Keep the blades of a 102 g quadcopter off a flat wall when it bumps at 1 m/s, about 0.05 J. One set per craft, 100,000 a year.

Heights are from the floor. Four round towers, 8.6 mm across, stand at the corners of a 130 mm square, each with a resting face, 4.4 mm wide, on its inboard side at z = 17.2. A motor can, 8.5 mm across, stands 9.9 mm inboard of each tower's axis, which leaves 1.35 mm between them. After you, a cap is screwed on over each motor; the lower edge of its end wall lies at z = 22.5, 4.45 to 5.5 mm inboard of the tower's axis, and may serve as a stop.

The blades sweep a radius of 54.3 mm about each tower. Their lowest edge is at z = 36.9 near the hub and 39.9 at the tip. Everything must go on from above and stay within 290 x 290 mm.

A bump should bend this piece and not break it, so I mould it in polypropylene. One closed hoop joins all four towers; separate guards could turn on the round posts.

Round each rotor runs an arc of 60.5 mm radius, 3.2 wide and 2.4 high. Its outside is 7.8 mm beyond the blade tips. It sits at z = 38, so its top is 0.7 mm under the tips, and between rotors the hoop dips inward. Three struts a tower, 2.4 mm wide, run low under the blades and rise to the ring.

A rail 1.8 mm wide is too soft for the bump. Its outside is 7.1 mm beyond the blade tips, and to stop 0.051 J within that it needs 2 N/mm, from the two arcs that meet the wall. Each arc, taken as an 86 mm beam with fixed ends and a modulus of 1400 MPa, gives 0.5 N/mm, so the wall comes in 10 mm even before the struts yield, and the blades strike it. At 3.2 mm wide each arc gives 2.8 N/mm.

The struts bend too, since the ring pushes them 18.5 mm above their roots. So they are 4.2 mm deep at the collar and 2.3 mm at the ring, and each gives 1.15 N/mm toward its tower. The two beside an arc stand at 45 degrees to the push, so together they also give 1.15 N/mm. In series with the arc that leaves 0.81 N/mm a tower, or 1.6 for both.

A tab in the middle of each arc meets the wall first, 10.2 mm beyond the blade tips. The thicker rail and struts add about 6.5 g, which raises the bump to 0.054 J. The wall then comes in 8.2 mm and stops 2 mm short of the blades. But the rail strikes them first. Its inside is only 4.6 mm beyond the tips, and the struts lift it as they bend: each gives 4.1 mm toward its tower and rises about 7 mm, far more than the 0.7 mm under the tips. Before it is made, the arcs must grow to a radius of 67 mm, with struts and dips to match. That leaves 11.1 mm between tips and rail, the softer hoop lets the wall in about 9 mm, and the whole is 272 mm across. The model below doesn't have this change yet: its arcs are still at 60.5 mm. A bump at 1 m/s with the rotors turning must then prove it.

Each strut set ends in a closed collar with a 1 mm wall, which is nearly all that the 1.35 mm gap allows. Its bore is 8.85 mm, with three lands at 8.51 that grip the tower while the collar springs between them. A lug on the inboard side rises to z = 22.45, just under the cap, which keeps the collar seated.

The part in CadQuery (millimetres):

```python
"""Guard."""

import math
import cadquery as cq

ROTOR_SPACING = 130
ROTOR_XY = ROTOR_SPACING / 2
ROTORS = [("front left", 1, -1, -1, 27), ("front right", -1, -1, 1, -21), ("rear left", 1, 1, 1, 5), ("rear right", -1, 1, -1, 32)]
SEAM = 22.5  # the lower edge of the motor caps
TOWER_D = 8.6
CRUSH_RIBS = (60, 180, 300)
CRUSH = 0.09
GUARD_R, GUARD_Z, GUARD_WIDTH, GUARD_HIGH = 60.5, 38, 3.2, 2.4
DIP_Y, DIP_Z, DIP_KNEE = 89.5, 35.5, (11, 93.5)
COLLAR_SEAT_Z, COLLAR_HIGH, COLLAR_WALL, COLLAR_BORE, COLLAR_LAND, COLLAR_LUG = 17.2, 4.6, 1, TOWER_D + 0.25, 2, 4
STRUT_Z = 19.5
STRUT_LINE = [(5, STRUT_Z), (18, STRUT_Z), (32, 21.3), (44, 24.6), (53, 30), (60.3, 38)]
STRUT_WIDTH, STRUT_DEPTH = 2.4, (4.2, 2.3)  # depth at the collar and at the ring
# the tabs at 0 and 90 degrees meet a flat wall first
TAB_ANGLES, TAB_SIZE, DIP_TAB_SIZE, TAB_THICK = (-30, 0, 30, 90), (18, 6, 4), (11, 7, 3), 1


def level(z):
    return cq.Workplane("XY", origin=(0, 0, z))


def turn(body, angle):
    return body.rotate((0, 0, 0), (0, 0, 1), angle)


def dip_path():
    """The guard's centre line between the two rear arcs."""
    reach = GUARD_R / math.sqrt(2)
    half = [cq.Vector(ROTOR_XY - reach, ROTOR_XY + reach, GUARD_Z), cq.Vector(*DIP_KNEE, (GUARD_Z + DIP_Z) / 2 - 0.1)]
    points = half + [cq.Vector(0, DIP_Y, DIP_Z)] + [cq.Vector(-p.x, p.y, p.z) for p in half[::-1]]
    step = (half[1] - half[0]).Length
    tangents = [cq.Vector(-1, -1, 0).normalized() * step, cq.Vector(-1, 1, 0).normalized() * step]
    return cq.Edge.makeSpline(points, tangents=tangents, parameters=list(range(5)), scale=False)


def strut_side(s):
    """Points along one side of a strut, half its depth away from its centre line."""
    points = []
    for k in range(9):
        t = k / 8
        depth = STRUT_DEPTH[0] + (STRUT_DEPTH[1] - STRUT_DEPTH[0]) * t * t
        p, way = line.positionAt(t), line.tangentAt(t)
        points.append((p.x - s * way.y * depth / 2, p.y + s * way.x * depth / 2))
    return points


rail = cq.Sketch().rect(GUARD_WIDTH, GUARD_HIGH).vertices().fillet(0.6).reset()
line, inner = cq.Edge.makeSpline([cq.Vector(x, z, 0) for x, z in STRUT_LINE]), COLLAR_BORE / 2
upper, lower = strut_side(1), strut_side(-1)
strut = (
    cq.Workplane("XZ")
    .spline(upper)
    .lineTo(*lower[-1])
    .spline(lower[-2::-1], includeCurrent=True)
    .close()
    .extrude(STRUT_WIDTH / 2, both=True)
)

# half a ring, three struts, and a closed collar round the tower
lobe = (
    cq.Workplane("YZ", origin=(0, -GUARD_R, GUARD_Z))
    .placeSketch(rail)
    .revolve(180, (GUARD_R, 0, 0), (GUARD_R, 1, 0))
)
for angle in (-90, 0, 90):
    lobe = lobe.union(turn(strut, angle))
lobe = lobe.union(level(COLLAR_SEAT_Z).circle(inner + COLLAR_WALL).extrude(SEAM - 0.05 - COLLAR_SEAT_Z))
# a lug on its inner side stands up under the motor cap, which keeps the collar on its seat
collar_top = COLLAR_SEAT_Z + COLLAR_HIGH
lug = level(collar_top).center(-inner, 0).rect(2 * inner, COLLAR_LUG).extrude(2)
lobe = lobe.cut(level(collar_top).circle(inner + 2 * COLLAR_WALL).extrude(2).cut(lug))
lobe = lobe.cut(level(COLLAR_SEAT_Z).circle(inner).extrude(SEAM - COLLAR_SEAT_Z))
lead_in = cq.Solid.makeCone(
    inner + 0.2, inner + 0.2 - 0.5 * math.tan(math.radians(30)), 0.5, cq.Vector(0, 0, COLLAR_SEAT_Z), cq.Vector(0, 0, 1)
)
lobe = lobe.cut(cq.Workplane(obj=lead_in))
# three lands in its bore grip the tower, and the collar springs between them
lands = (
    level(COLLAR_SEAT_Z + 0.5)
    .polarArray(inner, CRUSH_RIBS[0], 360, len(CRUSH_RIBS))
    .rect(COLLAR_WALL, COLLAR_LAND)
    .extrude(COLLAR_HIGH - 0.5)
    .cut(level(COLLAR_SEAT_Z).circle((TOWER_D - CRUSH) / 2).extrude(COLLAR_HIGH + 1))
)
lobe = lobe.union(lands)

path = dip_path()
sections = []
for k in range(15):
    tangent = path.tangentAt(k / 14)
    way = cq.Vector(tangent.x, tangent.y, 0).normalized()
    plane = cq.Plane(path.positionAt(k / 14), cq.Vector(0, 0, 1).cross(way), way)
    sections.append(rail.moved(plane.location))
dip = cq.Workplane("XY").placeSketch(*sections).loft()
long, short, high = DIP_TAB_SIZE
dip = dip.union(
    level(DIP_Z - TAB_THICK / 2 + 0.1)
    .polyline([
        (0, DIP_Y),
        (long / 2, DIP_Y + 1.1),
        (short / 2, DIP_Y + high + 0.75),
        (-short / 2, DIP_Y + high + 0.75),
        (-long / 2, DIP_Y + 1.1),
    ])
    .close()
    .extrude(TAB_THICK)
)

long, short, high = TAB_SIZE
tab = (
    level(GUARD_Z - TAB_THICK / 2)
    .polyline([
        (GUARD_R - 1, -long / 2),
        (GUARD_R + high, -short / 2),
        (GUARD_R + high, short / 2),
        (GUARD_R - 1, long / 2),
    ])
    .close()
    .extrude(TAB_THICK)
    .cut(level(GUARD_Z - TAB_THICK).circle(GUARD_R).extrude(2 * TAB_THICK))
)

quarter = turn(lobe, 45).translate((ROTOR_XY, ROTOR_XY, 0)).union(dip)
guard = quarter
for angle in (90, 180, 270):
    guard = guard.union(turn(quarter, angle))
for _, sx, sy, *_ in ROTORS:
    for angle in TAB_ANGLES:
        guard = guard.union(turn(tab, sy * (90 + sx * (angle - 90))).translate((sx * ROTOR_XY, sy * ROTOR_XY, 0)))

result = guard
```
